The middle section of a prosthetic thumb is to have a hard back between two joints whose parallel axes are 24 mm apart. It is bonded to a link whose top is 10.25 mm above the axes, 6.7 mm wide, and runs from 6.5 to 17.5 mm along the line from the first axis to the second. The neighbouring bones' forks, 10 mm wide, swing about both axes, and their corners sweep a radius of 11.3 mm. The joints bend 70 and 80 degrees. The soft skin round the plate lies 12 to 13 mm above the axes. The plate takes knocks and scrapes in daily use; 100 are needed a year.

The difficulty is underneath: the plate should reach over the forks of both joints, yet these swing below it. It is therefore hollowed round each axis to a radius of 11.5 mm over a width of 10.4 mm, which clears the forks by 0.2 mm. What remains above them is under 2 mm thick, and thinnest where the hollows end toward the flank. Only the middle comes down to the link's top, where it is bonded with a glue line of 0.05 mm and is about 2.3 mm thick.

Seen from the back it is 25 mm long, from 1.5 mm before the first axis to 0.5 mm short of the second. One edge runs slanting along the thumb's back, and the other side wraps over the flank. The outside follows the thumb's surface, 0.4 mm proud of the skin, so it meets knocks first.

Such a shape, at 100 a year, is printed in PA12 from powder and smoothed.

The part in CadQuery (millimetres):

```python
"""Thumb plate 2, drawn in the frame of the bone before it: the first axis runs along Y through (46, 0, 0.9), the line to the second dips 9 degrees from +X toward -Z, and the thumb's back is at +Z."""

import math
import cadquery as cq

BOND = 0.05
MODULE = 0.5
SHIFT = 0.25
WORM_D = 5.25
FINGER_TEETH = 16
WORM_Z = (FINGER_TEETH * MODULE + WORM_D) / 2 + SHIFT * MODULE
WALL_END = 6.2
FORK_W = 10
CHEEK = 3.8
FORK_TOP = 10.25
FORK_BROW = 9.4
TONGUE_R = 3.4


class THUMB:
    first, rise, second = 46, 0.9, 24
    fold, drop, motor, shoulder = 4, 0, 10, 8.5
    bends = (9, 31)
    rows = [
        (-8, -14, 17, -29, 9, 2.1, -25), (0, -16.3, 19, -33.5, 12.8, 2.1, -25), (10, -18.8, 20.3, -35, 15.6, 2.1, -25), (20, -21, 21.3, -34.6, 16.5, 2.1, -25),
        (30, -22.6, 21.8, -32.8, 16, 2.15, -25), (38, -22, 20.8, -30, 15.2, 2.25, -22), (46, -17.8, 17.5, -25, 14.2, 2.4, -14), (54, -11.8, 12, -15, 13.7, 2.5, -5),
        (62, -8.6, 9, -6.6, 13.8, 2.6, 0), (70, -7.9, 8.6, -4.6, 14.5, 2.6, 0), (78, -7.8, 8.7, -3.4, 14.6, 2.5, 0), (86, -7.2, 8, -1.6, 14.5, 2.5, 0),
        (94, -6.2, 7, 1.2, 14.3, 2.4, 0)]
    dome = 7
    plate = [(-1.5, -1, 6), (23.5, -4.4, 5), (23.5, 13, 2), (-1.5, 13, 5)]  # an outline (x, y, radius), seen from the thumb's back


THUMB_PLATE_Z = 7.5
END_TUBE, END_MOTOR = 21, 6  # the end bone's length and its motor, alike in all digits
MOUND_DOME = 7
SKIN_BEND = 12  # length over which the skin turns at a joint
PLATE_PROUD = 0.4
SENSOR = (6, 5, 0.5)
KEEL_Z = 1.5
FORK_SWEEP = 11.5


def polar(r, degrees):
    return r * math.cos(math.radians(degrees)), r * math.sin(math.radians(degrees))


def oblong(x0, x1, y0, y1):
    return (x0, y0), (x1, y0), (x1, y1), (x0, y1)


def slab(width, *side):
    """A side outline (x, z), extruded to this width across Y."""
    return cq.Workplane("XZ").workplane(offset=-width / 2).polyline(list(side)).close().extrude(width)


def between(rows, s, stations):
    """The row at s, on curves that pass through the rows and never overshoot them."""
    k = min(max(sum(at <= s for at in stations) - 1, 0), len(rows) - 2)
    rate = lambda i, c: (rows[i + 1][c] - rows[i][c]) / (stations[i + 1] - stations[i])
    h = stations[k + 1] - stations[k]
    t, row = (s - stations[k]) / h, []
    for c in range(len(rows[0])):
        here = rate(k, c)
        p, q = (2 * here * r / (here + r) if here * r > 0 else 0 for r in (rate(max(k - 1, 0), c), rate(min(k + 1, len(rows) - 2), c)))
        row.append((1 + 2 * t) * (1 - t) ** 2 * rows[k][c] + t * (1 - t) ** 2 * h * p + t * t * (3 - 2 * t) * rows[k + 1][c] + t * t * (t - 1) * h * q)
    return row


def section(row, count=24):
    """Points round a row (x, y0, y1, z0, z1, shift of the widest line, fullness above, below at -y, below at +y, twist)."""
    x, y0, y1, z0, z1, shift, above, left, right, twist = row
    mid, (cos, sin), points = (z0 + z1) / 2 + shift, polar(1, twist), []
    for k in range(count):
        c, s = polar(1, 90 + k * 360 / count)
        n = above if s > 0 else left if c < 0 else right
        r = (abs(c) ** n + abs(s) ** n) ** (-1 / n)
        y, z = (y0 + y1) / 2 + r * c * (y1 - y0) / 2, mid + r * s * (z1 - mid if s > 0 else mid - z0)
        points.append((x, y * cos - z * sin, y * sin + z * cos))
    return points


def grown(rows, by):
    """The rows of a surface that lies so far outside these."""
    out = []
    for k, row in enumerate(rows):
        a, b = rows[max(k - 1, 0)], rows[min(k + 1, len(rows) - 1)]
        out.append((row[0], *(row[i] + by * (-1) ** i * min(math.hypot(1, (b[i] - a[i]) / (b[0] - a[0])), 1.8) for i in range(1, 5)), *row[5:]))
    return out


def dome(row, depth):
    """Rows that close an end over so much length."""
    x, y0, y1, z0, z1, shift, *full, twist = row
    y, z = (y0 + y1) / 2, (z0 + z1) / 2
    sizes = [polar(1, a) for a in (20, 40, 55, 70, 83)]
    return [(x + depth * s, y + (y0 - y) * c, y + (y1 - y) * c, z + (z0 - z) * c, z + (z1 - z) * c, shift * c, *(2 + (n - 2) * c for n in full), twist) for c, s in sizes]


def stations(rows, grow=0, foot=0, tip=0, step=3):
    """Rows at even steps over the surface; foot and tip are the lengths of domes beyond the first and the last row."""
    rows = grown(rows, grow)
    rows = (dome(rows[0], -foot - grow)[::-1] if foot else []) + rows + (dome(rows[-1], tip + grow) if tip else [])
    run = [0]
    for a, b in zip(rows, rows[1:]):
        run.append(run[-1] + math.hypot(b[0] - a[0], sum(abs(b[i] - a[i]) for i in range(1, 5)) / 4))
    count = round(run[-1] / step)
    return [between(rows, run[-1] * k / count, run) for k in range(count + 1)]


def lofted(rows, place, count=24):
    """The smooth solid through the rows; place gives the frame in which each lies."""
    wires = []
    for row in rows:
        points = [cq.Vector(*p) for p in section(row, count)]
        edge = cq.Edge.makeSpline(points, periodic=True, parameters=list(range(count + 1)))
        wires.append(cq.Wire.assembleEdges([edge]).moved(place(row[0])))
    return cq.Solid.makeLoft(wires)


def turned(x, z, angle):
    """The frame at (x, 0, z), turned about Y."""
    return cq.Location((x, 0, z), (0, 1, 0), angle)


def bent(joints, x):
    """The frame in which a digit's skin lies at x: it turns at each joint (x, z, angle, length of the bend)."""
    place = cq.Location()
    for at, z, angle, length in joints:
        t = min(max((x - at) / length + 0.5, 0), 1)
        place = place * turned(at, z, angle * t * t * (3 - 2 * t)) * cq.Location((-at, 0, -z))
    return place


def bones(digit):
    """In the first bone's frame: the frames of the three bones."""
    second = turned(digit.first, digit.rise, digit.bends[0])
    return cq.Location(), second, second * turned(digit.second, 0, digit.bends[1])


def tube_r(motor):
    return max(motor + 2, FORK_W) / 2


def folds(digit):
    """Along the skin, where it turns over the middle and the end joint, and at what z."""
    along, down = polar(digit.fold, digit.bends[0])
    return digit.first - along, digit.first - along + digit.fold + digit.second, digit.rise + down


def skin_frame(digit, x):
    middle, end, z = folds(digit)
    return bent([(middle, z, digit.bends[0], 20), (end, z, digit.bends[1], SKIN_BEND)], x)


def skin_rows(digit):
    return [(*r[:5], 0, r[5], r[5], r[5], r[6]) for r in digit.rows]


def digit_body(digit, grow=0):
    rows = stations(skin_rows(digit), grow, MOUND_DOME, digit.dome, 2.6)
    return cq.Workplane(obj=lofted(rows, lambda x: skin_frame(digit, x)))


def sheath(radius, top, *side):
    """The room of a bone in its skin: a round back, seen along it, and this outline, seen from the side."""
    w = radius + BOND
    return (
        cq.Workplane("YZ")
        .workplane(offset=-20)
        .moveTo(-w, -9)
        .lineTo(w, -9)
        .lineTo(w, top + BOND - radius)
        .tangentArcPoint((BOND, top + BOND), relative=False)
        .lineTo(-BOND, top + BOND)
        .tangentArcPoint((-w, top + BOND - radius), relative=False)
        .close()
        .extrude(80)
        .intersect(slab(20, *side))
    )


def fork_room(x, z, way, top):
    """The outline round a fork on the axis (x, z) that points this way, from its chin over to the motor's tube."""
    return [(x + way * a, z + b) for a, b in ((3.2, -CHEEK - 0.15), (WALL_END + 0.15, 0.6), (WALL_END + 0.15, FORK_BROW + 0.1), (3, FORK_TOP + 0.1), (-2.7, FORK_TOP + 0.1), (-5.9, top + 0.3))]


def bone_rooms(digit):
    """The rooms of the three bones, in the first one's frame."""
    r, end_r, low, x, z = tube_r(digit.motor), tube_r(END_MOTOR), -CHEEK - 0.15, digit.first, digit.rise
    top, start, root = z + WORM_Z + r, digit.shoulder - 0.2, -TONGUE_R - 0.15
    belly = [(start, root - digit.drop / 3), (start + 3, root), (start + 8, root + 1), (x - 6, root + 1), (x - 3, z + low)]
    below = oblong(0, x + 10, -9, top - 2 * r - BOND)
    flanks = slab(40, *below).cut(slab(FORK_W + 2 * BOND, *below))
    first = sheath(r, top, *belly, *fork_room(x, z, 1, WORM_Z + r), (start, top + 0.3)).cut(flanks)
    second = sheath(end_r, WORM_Z + end_r, *oblong(0, digit.second, low, FORK_TOP + BOND))
    third = sheath(end_r, WORM_Z + end_r, *fork_room(0, 0, -1, WORM_Z + end_r), (END_TUBE + 0.1, WORM_Z + end_r + 0.3), (END_TUBE + 0.1, KEEL_Z - SENSOR[2]), (7, KEEL_Z - SENSOR[2]), (2.8, low))
    return [room.val().moved(place) for place, room in zip(bones(digit), (first, second, third))]


def plate_window(digit):
    """What the plate on the middle bone takes out of the skin's back."""
    height = 20 - THUMB_PLATE_Z
    window = cq.Workplane("XY", origin=(0, 0, THUMB_PLATE_Z)).polyline([c[:2] for c in digit.plate]).close().extrude(height)
    for x, y, r in digit.plate:
        window = window.edges(cq.selectors.NearestToPointSelector((x, y, THUMB_PLATE_Z + height / 2))).fillet(r)
    return window.val().moved(bones(digit)[1])


digit = THUMB

plate = digit_body(digit, PLATE_PROUD).intersect(cq.Workplane(obj=plate_window(digit)))
for room in bone_rooms(digit):
    plate = plate.cut(cq.Workplane(obj=room))

# the forks of both joints swing under the middle plate
sweep = cq.Workplane("XZ").workplane(offset=-FORK_W / 2 - 0.2).circle(FORK_SWEEP).extrude(FORK_W + 0.4)
for place in bones(digit)[1:]:
    plate = plate.cut(cq.Workplane(obj=sweep.val().moved(place)))

result = plate
```
